A box of welding flux, 160 mm deep from front to back, is carried in front of a vertical arm, and this part is the only link between them. It spans from the box's back wall, which is 2 mm sheet, to a 6 mm foot plate on the arm; the box's back stands 125 mm from the arm's face. Filled, with its valve and hose, the box weighs 200 N, acting at its middle, and it is knocked now and then when the sieve is pulled out sideways. The shop needs 80 a year.

The distance is 125 mm less the 6 mm foot, so the stay is 119 mm long. It is sawn from 50 x 50 x 3 mm S235 square tube, with square ends, and welded at both.

Strength alone would allow far less. At the foot the moment is 200 N x (119 + 80) mm = 40 N m, or about 5 MPa. The weak point is the 2 mm wall of the box. There the moment is 200 N x 80 mm = 16 N m. Across a 50 mm tube it becomes a push and a pull of 320 N, spread along 50 mm of weld each. A 20 mm tube would put 800 N on 20 mm of thin sheet, six times as much per millimetre.

A closed square section also resists twisting when the sieve is pulled sideways, which a flat bar would not.

CAD program (OpenSCAD, mm):

```openscad
// Flux box stay.

$fn = 96;

GUIDE_Y = 35;
ROLLER_STAND = 90;
CARRIAGE_T = 20;
CARRIAGE_BACK = GUIDE_Y - ROLLER_STAND;
CARRIAGE_FRONT = CARRIAGE_BACK - CARRIAGE_T;
ARM = [140, 100, 8];
ARM_Y = CARRIAGE_FRONT - ROLLER_STAND;
ARM_FRONT = ARM_Y - ARM[1] / 2;
SMALL_TUBE = [50, 50, 3];
FLUX_Y = -420;
BOX_DEPTH = 160;
BOX_FOOT = [110, 150, 6];

size = SMALL_TUBE;
length = ARM_FRONT - FLUX_Y - BOX_DEPTH / 2 - BOX_FOOT[2];

w = size[0];
h = size[1];
wall = size[2];

module rounded_rectangle(w, h, r) {
    offset(r = r)
        square([w - 2 * r, h - 2 * r], center = true);
}

module bar() {
    linear_extrude(height = length)
        difference() {
            rounded_rectangle(w, h, 2 * wall);
            rounded_rectangle(w - 2 * wall, h - 2 * wall, wall);
        }
}

bar();
```
